A cord in two equal strands bends the middle joint of a prosthetic finger. Each strand's length varies from 0.5 mm short to 1 mm long, and the workshop must correct that by spacing the fingertip's carrier off the motor housing, without taking motor, cord or wires out.

Both clamped faces share one outline: 13 mm wide, flat on the palm side with 3.5 mm corners, and round with a 6.5 mm radius about the motor's axis. From that axis, with up toward the palm:
- flat edge at 10.35 mm;
- motor, 10 mm diameter, at 0;
- the cord's two 0.8 mm strands, 6.85 mm up and 2.1 mm to each side;
- motor wires 5.85 mm up and 4.6 mm to one side, held in a 1.5 mm bore in the carrier;
- an M1.6 clamping screw, 8.45 mm up, which may be eased but not removed. The cord's roller in the carrier hides its head, and comes out first.

Adjust in steps of about 2° at the joint, where the cord pulls on a lever of 3.2 mm when the finger is closed. Sweat and skin grease. 200 are fitted each year.

On a 3.2 mm lever, 2° is about 0.11 mm of each strand. So I make a set in steps of 0.1 mm, or 1.8°, from none to 1.5 mm, with 0.5 mm as the nominal value for a cord of the right length. Polyester shim stock comes in thin, even gauges and doesn't mind sweat. It isn't sold in every tenth up to 1.5 mm, so shims of 0.1, 0.3 and 0.5 mm are stacked to make up each step. One laser outline serves every thickness, with no tool to pay for.

The shape is a fork that slides on from the palm side. Its mouth is 9.4 mm wide, so the legs spring 0.3 mm each over the 10 mm motor and then hold the shim in place. The wires come first: they reach 5.35 mm from the middle, and the leg's inner edge stands at 4.7 mm. On their side the leg must be sprung out 0.65 mm by hand to pass outside them, or its tip catches them. A window 11 mm wide leaves strands and wires free. A 1.8 mm slot straddles the eased screw and stops 1 mm short of the flat edge, which keeps the two legs joined. Outside, it follows the housing, so nothing stands proud.

CAD program (FreeCAD, mm):

```python
"""Tendon shim; the tendon is the cord. The motor's axis lies at x = 0, y = -11.1 (MOTOR_Z), with y up toward the palm and z along the finger."""

import math

import FreeCAD as App
import Part
from FreeCAD import Vector

MODULE = 0.6
TEETH = 25
WORM_PITCH_D = 12 * MODULE
MOTOR_Z = -(MODULE * TEETH + WORM_PITCH_D) / 2
MOTOR_D = 10
HOUSING_W = 13
HOUSING_TOP = -0.75
HOUSING_CORNER = 3.5
TENDON_Z = -4.25
SHIM_T, SHIM_WINDOW, SHIM_MOUTH = 0.5, (11, 7.6), 9.4  # trims the tendon: none, or 0.1 to 1.5 in all, stacked in steps of 0.1, each about 2 degrees of the closed middle joint
CARRIER_SCREW_Z = -2.65
CARRIER_SCREW_D = 1.6


def extruded(edges):
    """A closed profile in XY, as thick as the shim."""
    wire = Part.Wire([e.toShape() for e in edges])
    return Part.Face(wire).extrude(Vector(0, 0, SHIM_T))


def upright_edges(shape):
    return [e for e in shape.Edges if abs(e.CenterOfMass.z - SHIM_T / 2) < 1e-4]


def finger_section(top=HOUSING_TOP):
    """The first segment across: round over the motor, flat on the palm side."""
    half = HOUSING_W / 2
    r = HOUSING_CORNER
    k = r * (1 - math.sqrt(0.5))  # from the square corner to the middle of its arc, in x and y
    right, right_top = Vector(half, MOTOR_Z, 0), Vector(half, top - r, 0)
    top_right, top_left = Vector(half - r, top, 0), Vector(r - half, top, 0)
    left_top, left = Vector(-half, top - r, 0), Vector(-half, MOTOR_Z, 0)
    return extruded([
        Part.LineSegment(right, right_top),
        Part.Arc(right_top, Vector(half - k, top - k, 0), top_right),
        Part.LineSegment(top_right, top_left),
        Part.Arc(top_left, Vector(k - half, top - k, 0), left_top),
        Part.LineSegment(left_top, left),
        Part.Arc(left, Vector(0, MOTOR_Z - half, 0), right),
    ])


def screw_slot():
    r = (CARRIER_SCREW_D + 0.2) / 2
    a, b = Vector(r, TENDON_Z, 0), Vector(r, CARRIER_SCREW_Z, 0)
    c, d = Vector(-r, CARRIER_SCREW_Z, 0), Vector(-r, TENDON_Z, 0)
    return extruded([
        Part.LineSegment(a, b),
        Part.Arc(b, Vector(0, CARRIER_SCREW_Z + r, 0), c),
        Part.LineSegment(c, d),
        Part.Arc(d, Vector(0, TENDON_Z - r, 0), a),
    ])


# with the roller out and the carrier's screw eased, it clips over the motor from the palm side, astride tendon and wires
shim = finger_section()
shim = shim.cut(Part.makeCylinder(MOTOR_D / 2 + 0.1, SHIM_T, Vector(0, MOTOR_Z, 0)))
shim = shim.cut(Part.makeBox(SHIM_MOUTH, HOUSING_W, SHIM_T, Vector(-SHIM_MOUTH / 2, MOTOR_Z - HOUSING_W, 0)))
window = Part.makeBox(SHIM_WINDOW[0], SHIM_WINDOW[1], SHIM_T, Vector(-SHIM_WINDOW[0] / 2, MOTOR_Z, 0))
shim = shim.cut(window.makeFillet(1, upright_edges(window)))
shim = shim.cut(screw_slot()).removeSplitter()

# the sharp tips of the two legs
tips = [e for e in upright_edges(shim) if e.BoundBox.YMax < MOTOR_Z - 4]
shim = shim.makeFillet(0.4, tips)

result = shim
Part.show(result)
```
